This is the output shaft of a servo, 20,000 a year: a 12-tooth pinion (module 0.3, shift +0.3) 6.0 mm away drives it between 5.0 and 7.85 mm above the gear deck, with 0.43 N m at stall. It runs in a 2.5 x 6 x 1.8 mm bearing flush with the deck and a 5 x 8 x 2 mm one whose underside is at 8.1 mm, passes two wheels 8.4 mm across on the pinion's axis (1.3 to 1.9 and 3.5 to 5.0 mm), and must stop at 90 degrees each way against posts 2.1 mm high that begin 3.1 mm to either side of its axis, their stop faces 0.9 mm from it toward the pinion, in a room 9.06 mm wide. Above the roof, from 11.1 to 14.1 mm, it takes arms with a 25-tooth, 4.9 mm serration and an M2.5 screw; from 1.9 to 3.7 mm below the deck, a sensor coupler grips a 2.3 mm tang with one flat, 0.55 mm from the axis, which at mid-travel faces a quarter turn clockwise from the pinion, seen from above.

Wheel, stop, serration and tang all turn together, so I make them one piece. Cut from bar, the stop would need milling; a metal injection moulded blank brings it along. The teeth are moulded too, as a hob would run into the stop. They are then case-hardened, and both journals ground.

Centres of 6.0 mm give 28 teeth. The wheel is 8.82 mm across, and its 2.5 mm face carries 0.43 N m / 4.2 mm = 102 N.

The two passing wheels come within 1.8 mm of the axis. A 3.3 mm shank clears them by 0.13 mm and still leaves a 0.4 mm shoulder to stand on the lower bearing. Under the upper bearing the shoulder stops 0.15 mm short, as end play.

The stop is a vane, 1.8 mm thick and 4.3 mm long, that runs down the shank from the wheel to 0.3 mm above the deck. At mid-travel it points away from the passing wheels.

At the serration's root, round the M2.5 thread, torsion is about 28 MPa.

The part in build123d (millimetres):

```python
"""Output gear. Origin in the wheel's underside. stock: left on both journals for grinding"""

import math
from collections import namedtuple
from build123d import *

DRAFT = 0.5
DECK_Z = 18.1
Gear = namedtuple("Gear", "teeth shift topping easing", defaults=[0.0, 0.0])  # topping: taken off the tip circle, to leave a land; easing: more backlash
MODULE = 0.3
PRESSURE_ANGLE, BACKLASH = 20, 0.01  # each tooth is thinned by BACKLASH; with the gears' play on their pins that leaves 0.8 deg at the horn
OUTPUT_GEAR = Gear(28, -0.3)


def tip_d(gear):
    return MODULE * (gear.teeth + 2 + 2 * gear.shift) - gear.topping


def lean(height):
    """How far a drafted wall moves over this height."""
    return height * math.tan(math.radians(DRAFT))


END_PLAY = 0.15  # of each gear stack (0.04 to 0.26) and of the output shaft
OUT_Z, OUT_T = 23.45, 2.5
LOWER_BEARING, UPPER_BEARING = (2.5, 6.0, 1.8), (5.0, 8.0, 2.0)  # 682X and MR85: bore, outside, width
UPPER_BEARING_Z = 26.2
SHANK_D, SHANK_LEAN, SHOULDER_D = 3.3, 0.02, 5.7  # the shank passes the second and fourth wheel; the 682X asks for a shoulder of 3.1
SPLINE_TEETH, SPLINE_D, SPLINE_ROOT_D, SPLINE_Z, SHAFT_TOP_Z = 25, 4.9, 4.45, 29.2, 32.2
GRIP_EVERY = 5
TAP_L, TAP_DRILL_D, TAP_DRILL_L = 4.8, 2.05, 5.8  # M2.5 for the horn screw
VANE_T, VANE_R, VANE_Z = 1.8, 4.3, 18.4  # the stop is a vane along the shank
TANG_D, TANG_FLAT, TANG_Z, TANG_L = 2.3, 0.55, 16.2, 1.8  # TANG_FLAT: its one flat, from the axis
LEAD_IN = 0.15
HORN_SCREW_D = 2.5
POST_H = 2.1
UP = (Align.CENTER, Align.CENTER, Align.MIN)
DOWN = (Align.CENTER, Align.CENTER, Align.MAX)


def level(z):
    return Plane.XY.offset(z)


def polar(radius, radians):
    return (radius * math.cos(radians), radius * math.sin(radians))


def gear_outline(gear):
    """Involute spur teeth, the first one on +X."""
    alpha = math.radians(PRESSURE_ANGLE)
    pitch_r = MODULE * gear.teeth / 2
    base_r, tip_r = pitch_r * math.cos(alpha), tip_d(gear) / 2
    root_r = pitch_r + MODULE * (gear.shift - 1.25)
    thickness = MODULE * (math.pi / 2 + 2 * gear.shift * math.tan(alpha)) - BACKLASH - gear.easing

    def half_angle(radius):
        roll = math.acos(min(base_r / radius, 1))
        return thickness / (2 * pitch_r) + math.tan(alpha) - alpha - math.tan(roll) + roll

    start_r = max(base_r, root_r)
    radii = [start_r + (tip_r - start_r) * (i / 4) ** 1.5 for i in range(5)]
    step = 2 * math.pi / gear.teeth
    with BuildSketch() as outline:
        with BuildLine():
            for tooth in range(gear.teeth):
                mid = tooth * step
                for side in (-1, 1):
                    flank = [polar(r, mid + side * half_angle(r)) for r in radii]
                    Spline(*flank)
                    if root_r < base_r:
                        Line(polar(root_r, mid + side * half_angle(root_r)), flank[0])
                RadiusArc(polar(tip_r, mid - half_angle(tip_r)), polar(tip_r, mid + half_angle(tip_r)), -tip_r)
                RadiusArc(polar(root_r, mid + half_angle(root_r)), polar(root_r, mid + step - half_angle(root_r)), -root_r)
        make_face()
    return outline.sketch


def spline_outline(play=0.0, grip=0.0):
    """The output serration: V teeth with a land at tip and root. play and grip are for the arms' socket; on this shaft both are 0 and all teeth are alike."""
    step = 2 * math.pi / SPLINE_TEETH
    tooth = [(SPLINE_ROOT_D, -0.38), (SPLINE_D, -0.12), (SPLINE_D, 0.12), (SPLINE_ROOT_D, 0.38)]
    fits = [play if i % GRIP_EVERY else -grip for i in range(SPLINE_TEETH)]
    with BuildSketch() as outline:
        Polygon(*[polar((d + fit) / 2, (i + part) * step) for i, fit in enumerate(fits) for d, part in tooth], align=None)
    return outline.sketch


def d_shape(diameter, flat):
    """A circle with one flat, which faces +Y at this distance from the centre."""
    with BuildSketch() as outline:
        Circle(diameter / 2)
        with Locations((0, flat)):
            Rectangle(diameter, diameter, align=(Align.CENTER, Align.MIN), mode=Mode.SUBTRACT)
    return outline.sketch


stock = 0.0

vane_h = OUT_Z - VANE_Z
with BuildPart() as gear:
    extrude(gear_outline(OUTPUT_GEAR), amount=OUT_T)
    Cylinder(SHOULDER_D / 2, UPPER_BEARING_Z - END_PLAY - OUT_Z, align=UP)
    Cylinder(UPPER_BEARING[0] / 2 + stock, SPLINE_Z - OUT_Z, align=UP)
    # 25-tooth spline with a chamfered end
    with BuildPart(level(SPLINE_Z - OUT_Z)):
        with BuildSketch(level(SPLINE_Z - OUT_Z)):
            add(spline_outline())
        extrude(amount=SHAFT_TOP_Z - SPLINE_Z)
        Cone(SPLINE_D / 2 + SHAFT_TOP_Z - SPLINE_Z - 0.3, SPLINE_D / 2 - 0.3, SHAFT_TOP_Z - SPLINE_Z, align=UP, mode=Mode.INTERSECT)
    # shank, whose end stands on the lower bearing's inner ring; lower journal; tang with one flat
    Cone(SHANK_D / 2, SHANK_D / 2 + SHANK_LEAN, OUT_Z - DECK_Z, align=DOWN)
    Cylinder(LOWER_BEARING[0] / 2 + stock, OUT_Z - TANG_Z, align=DOWN)
    chamfer(gear.edges().sort_by(Axis.Z)[0], 0.08 + stock)
    with BuildSketch(level(TANG_Z - OUT_Z)):
        add(d_shape(TANG_D, TANG_FLAT))
    extrude(amount=-TANG_L)
    chamfer(gear.edges().group_by(Axis.Z)[0], LEAD_IN)
    # stop vane
    with BuildSketch(level(-vane_h)):
        Circle(VANE_R - lean(vane_h))
        Rectangle(2 * VANE_R, VANE_T - 2 * lean(POST_H), align=(Align.MIN, Align.CENTER), mode=Mode.INTERSECT)
    extrude(amount=vane_h, taper=-DRAFT)
    # blind M2.5 hole for the horn screw
    with Locations((0, 0, SHAFT_TOP_Z - OUT_Z)):
        Cylinder(HORN_SCREW_D / 2, TAP_L, align=DOWN, mode=Mode.SUBTRACT)
        Cylinder(TAP_DRILL_D / 2, TAP_DRILL_L, align=DOWN, mode=Mode.SUBTRACT)
        with Locations((0, 0, -TAP_DRILL_L)):
            Cone(0, TAP_DRILL_D / 2, 0.3 * TAP_DRILL_D, align=DOWN, mode=Mode.SUBTRACT)

result = gear.part
```
